This flange ends the upper arm tube of a robot and joins it to a joint housing. The datum is the face of the housing's rim.
- The housing has a recess, 106 mm in diameter and 2.5 mm deep. Ten M4 bolts already stand in it, evenly spaced on a 92 mm circle, the first 18° from the reference axis. Their 8 mm washers seat 3.5 mm above the datum; washer and head are 3.6 mm high.
- The bolts can be tightened only from the side. The arm must come off without removing them.
- A notch in the rim, 2 mm wide and 80° from the reference axis, counter-clockwise as seen from the tube, sets the angle.
- A stretched rubber ring, 104.4 mm inside and 109 outside, covers the first 12 mm above the datum.
- The tube is 6061-T6, 76 mm outside and 70 inside, and ends 12 mm above the datum.
- Cables need a 60 mm way.
- Peak moment: 150 N m.
- 4,000 a year.

The bolts stay put, so the flange has keyholes: 9 mm eyes pass the washers, and a 12° twist brings 4.5 mm slots under them. The flange is 6 mm thick. Behind it a groove 4.5 mm high leaves room for the heads and a flat spanner. An M2 thread in the edge takes a set screw that stands in the notch and stops the flange turning back.

Welding would soften the tube, so it is bonded. The socket is 28 mm long with a 0.1 mm glue line. Under 150 N m the glue sees 150,000/(π x 38² x 28) = 1.2 MPa.

The part is round except for its keyholes, so it is turned from 6061 hollow bar and then milled. Its 105.9 mm rim has 0.05 mm of play a side in the recess. Outside, it flares down from 109 mm to a socket mouth 0.9 mm thick, through a 12 mm hollow radius. The bore is 68 mm.

CAD program (build123d, mm):

```python
"""Upper arm flange."""

from collections import namedtuple
from types import SimpleNamespace as Sizes
from build123d import *

UPPER_ARM = 425
SHOULDER_OFFSET = 137.8
PILOT = 2.5  # depth of the recess that centres a keyhole flange
BAND = 1.5  # thickness of the flat rubber rings
EASY = 0.05
BOND = 0.1  # glue line between a drawn tube and its end flange
NIP = 0.15  # the output bearing stands proud of its seats by more than its width's tolerance, so that the screws squeeze its rings
WAVE_WASHER = 0.6
LEAD_IN = 0.5
BIG = Sizes(r=54.5, ring=12, flange=6, gap=4.5, bolts=10, m=4, bolt=14, washer=0.8, bolt_r=46, eye=9, twist=12, open_r=41, align=80)
MID = Sizes(r=50, ring=12, flange=6, gap=4.5, bolts=10, m=4, bolt=14, washer=0.8, bolt_r=42, eye=9, twist=12, open_r=37, align=98)
SLIM = Sizes(r=37.5, ring=7.5, flange=4, gap=3, bolts=8, m=3, bolt=10, washer=0.5, bolt_r=31, eye=7.2, twist=14, open_r=26.5, align=9)
ALIGN = Sizes(m=2, length=6, sunk=0.7, notch=1.8)  # the alignment screw, its axis below the rim, and the depth of its notch there
LARGE_SUPPLY = Sizes(poles=2, pitch=5, w=10.2, h=5.2, long=(9, 16), hole=1.6, amps=20)
LARGE_PHASES = Sizes(poles=3, pitch=4, w=13.2, h=5.2, long=(9, 16), hole=1.6, amps=20)
SMALL_SUPPLY = Sizes(poles=2, pitch=2.2, w=4.8, h=2, long=(6, 7.5), hole=1, amps=6.5)
SMALL_PHASES = Sizes(poles=3, pitch=2.2, w=7, h=2, long=(6, 7.5), hole=1, amps=6.5)
LARGE = Sizes(
    name="Large", end=BIG, r=58.5, axis=75.4, seam=112, top=144.4, blend=8, crown=450, tilt=5, edge=9, taper=3,
    wall=4, floor=26, barrel_r=46.5, post=0, post_r=48.5, post_m=4, pin_r=47, star_r=44.5, wire_r=50.5, wire=24, board_r=53, inlet=(-36, 7),
    cross=(60, 90, 13), cross_pitch=74.2, clamp_r=48.25, clamp=4, clamp_screws=16, clamp_screw=12, out_seal=(70, 78, 5), hub=3, dish=(19, 4),
    m=4, flange_screws=(16, 24.5, 20), dowel=(4, 10, 17.5), tube=(16, 13), wire_way=12,
    gear=25, spline=(85, 10), spline_screws=(12, 37.5, 18), teeth_d=63.5, cup=21.8, boss=(40, 20, 5.3), cup_screws=(8, 15, 16), washer=3,
    hatch=64, front_flange=3, front_screws=(4, 36.5, 10), front_m=3,
    in_seal=(24, 32, 4), bearing=(25, 37, 7), bearing_name="6805", nose=22, flats=20.5, clip=(21, 1.2), tail=23, tube_bearing=(15, 21, 4),
    stator=(85, 63, 13), heads=5.5, rim=2.2, rotor=51, code_r=(21, 17), plate_r=26,
    supply=LARGE_SUPPLY, phases=LARGE_PHASES, core=1.8, amps=18,
    rated=67, peak=150)
SMALL = Sizes(
    name="Small", end=SLIM, r=38.5, axis=53.6, seam=78.5, top=112, blend=5, crown=300, tilt=0, edge=7, taper=1.2,
    wall=3.5, floor=21, barrel_r=28.5, post=60, post_r=31, post_m=3, pin_r=29.5, star_r=27.2, wire_r=32, wire=20, board_r=34.5, inlet=(-20, 1),
    cross=(30, 55, 10), cross_pitch=42.1, clamp_r=31, clamp=3, clamp_screws=8, clamp_screw=8, out_seal=(40, 47, 4), hub=2, dish=(7.5, 3),
    m=3, flange_screws=(6, 11.5, 16), dowel=(2.5, 8, 12.3), tube=(9, 6), wire_way=5.5,
    gear=14, spline=(50, 6), spline_screws=(6, 22, 12), teeth_d=35.6, cup=18.5, boss=(23, 11, 3), cup_screws=(6, 8.5, 12), washer=2,
    hatch=36, front_flange=2.2, front_screws=(3, 20.8, 8), front_m=2.5,
    in_seal=(16, 22, 3), bearing=(17, 26, 5), bearing_name="6803", nose=15, flats=13.5, clip=(14.3, 1), tail=15, tube_bearing=(8, 12, 3.5),
    stator=(50, 35, 8), heads=4, rim=1.6, rotor=26, code_r=(15, 11), plate_r=15,
    supply=SMALL_SUPPLY, phases=SMALL_PHASES, core=1.4, amps=6,
    rated=7.8, peak=28)
SHIELD = 3
FRICTION_RING = 2.1
CODE_RING = 6.4
BOARD = 1.6
PLATE = 1
STANDOFFS = (15, 8, 5)  # shield to board, board to cover plate, cover plate to lid
PIN_COLLAR = 4.5
for j in (LARGE, SMALL):  # heights along the axis, from the output face
    j.room_r = j.r - j.wall
    j.cross_z = j.end.ring
    j.face_z = j.cross_z + NIP
    j.cup_z = j.cross_z + j.cross[2] + j.hub
    j.spline_z = j.cup_z + j.cup
    j.bulkhead_z = j.spline_z + j.spline[1]
    j.cam_z = j.bulkhead_z - 0.3
    j.seal_z = j.cam_z + 1
    j.front_z = j.seal_z + j.in_seal[2] + 1.1
    j.motor_floor = j.front_z + j.bearing[2] - 1
    j.ledge_z = j.motor_floor - j.front_flange
    j.stack_z = j.motor_floor + 1 + j.heads
    j.deck = j.stack_z + j.stator[2] + j.heads + j.bearing[2] - 3.5
    j.shield_z = j.deck + SHIELD
    j.rear_z = j.shield_z + 2 - WAVE_WASHER - j.bearing[2]
    j.star_z = j.shield_z + PIN_COLLAR + 0.5
    j.code_z = j.star_z + FRICTION_RING
    j.board_z = j.shield_z + STANDOFFS[0]
    j.board_top = j.board_z + BOARD
    j.plate_z = j.board_top + STANDOFFS[1]
    j.lid_z = j.plate_z + PLATE + STANDOFFS[2]
    j.pin = j.post + 60
    j.star_bore = j.tail + 1
    j.tube_bearing_z = j.code_z + CODE_RING - j.tube_bearing[2]
LARGE_NECK = SHOULDER_OFFSET - LARGE.axis
UPPER_TUBE = Sizes(r=38, bore=35, flare=40, length=UPPER_ARM - 2 * LARGE_NECK, ends=(BIG, BIG))
FLARE_BLEND = (5, 12)  # length and radius of the hollow curve in which a flare runs out on its tube
PITCH = {2: 0.4, 2.5: 0.45, 3: 0.5, 4: 0.7, 5: 0.8, 6: 1, 8: 1.25, 12: 1.75}
CLEAR = {2.5: 2.9, 3: 3.4, 4: 4.5, 5: 5.5, 6: 6.6, 8: 9}
TO_X = Rot(0, 90, 0)
Bore = namedtuple("Bore", "at d depth kind through pitch sink", defaults=(0, None))  # at: the mouth, +z out of the piece


def tapped(places, d, depth, through=False, pitch=None):
    return [Bore(p, d, depth, "tap", through, pitch or PITCH[d]) for p in places]


def drill(holes):
    """Cuts the holes into the piece that is being built. A blind thread or reamed hole has its pilot hole below it."""
    tools = []
    for h in holes:
        r, end = h.d / 2, h.depth + 0.5 * h.through
        mouth = [(r, 0.2)] if not h.sink else [(h.sink[0] / 2, 0.2), (h.sink[0] / 2, -h.sink[1]), (r, -(h.sink[1] or h.sink[0] / 2 - r))]
        pilot, more = {"tap": (r - h.pitch / 2, 1.6 * h.pitch), "ream": (r - 0.1, 0.6), "drill": (r, 0)}[h.kind]
        floor = [(pilot, -end), (pilot, -end - more), (0, -end - more)] if more and not h.through else [(0, -end)]
        section = Face(Wire.make_polygon([(x, 0, z) for x, z in [(0, 0.2), *mouth, (r, -end), *floor]]))
        tools.append(h.at * Solid.revolve(section, 360, Axis.Z))
    add(tools, mode=Mode.SUBTRACT)


def outline(points):
    """A face through (x, y) corners. A third number breaks that corner: a chamfer if positive, a radius if negative."""
    with BuildSketch() as face:
        with BuildLine():
            Polyline(*[p[:2] for p in points], close=True)
        make_face()
        for x, y, size in (p for p in points if len(p) == 3):
            corner = face.vertices().sort_by_distance((x, y, 0))[0]
            if size > 0:
                chamfer(corner, size)
            else:
                fillet(corner, -size)
    return face.sketch


def spin(profile, mode=Mode.ADD):
    """Revolves (radius, z) corners about z."""
    revolve(Plane.XZ * outline(profile), Axis.Z, mode=mode)


def polar(r, angle, z=0):
    return Rot(0, 0, angle) * Pos(r, 0, z)


def circle_of(count, r, z=0, start=0, turn=Location()):
    return [polar(r, start + 360 * k / count, z) * turn for k in range(count)]


def coupling_bolts(c, z):
    return circle_of(c.bolts, c.bolt_r, z, 0 if c is MID else 180 / c.bolts)


def alignment_at(c):
    return polar(c.r, c.align, -ALIGN.sunk) * TO_X


def alignment_holes(c):
    """The screw is set flush with thread lock in the flange's edge, and its end stands in a notch of the rim: it clocks the coupling, which can't twist back."""
    return tapped([alignment_at(c) * Pos(0, 0, -BAND)], ALIGN.m, ALIGN.length - BAND + 2 * PITCH[ALIGN.m])


def keyholes(c):
    """Eyes that pass the bolts' heads and washers, the slots that the flange is twisted home in, and the thread for the alignment screw."""
    with BuildSketch(Plane.XY.offset(-PILOT)) as holes:
        with Locations(*[Rot(*p.orientation) for p in coupling_bolts(c, 0)]):
            SlotArc(Edge.make_circle(c.bolt_r, start_angle=0, end_angle=c.twist), CLEAR[c.m])
            with Locations(polar(c.bolt_r, c.twist)):
                Circle(c.eye / 2)
    extrude(holes.sketch, c.flange, mode=Mode.SUBTRACT)
    drill(alignment_holes(c))


def bolt_groove(c):
    """Root radius and both flanks of the groove that the bolt heads lie in."""
    return c.bolt_r - c.m - 0.5, c.flange - PILOT, c.flange - PILOT + c.gap


def tube_end(c):
    """Keyhole flange, groove and seat of the rubber ring, from the end face inward."""
    seat, (root, near, far) = c.r - BAND - EASY, bolt_groove(c)
    return [(seat, -PILOT, LEAD_IN), (seat, near), (root, near), (root, far), (seat, far), (seat, c.ring)]


def flare_profile(tube):
    """A flared end flange; the drawn tube is bonded into its socket, against a shoulder."""
    c, socket, bore, (run, blend) = tube.ends[0], tube.r + BOND, tube.r - 4, FLARE_BLEND
    return [(bore, -PILOT, LEAD_IN), *tube_end(c), (c.r, c.ring), (c.r, c.ring + 4, -4), (socket + 0.9, tube.flare - run, -blend), (socket + 0.9, tube.flare), (socket, tube.flare, 0.3),
            (socket, c.ring), (bore, c.ring)]


profile = flare_profile(UPPER_TUBE)
c = BIG

with BuildPart() as flange:
    spin(profile)
    keyholes(c)

result = flange.part
```
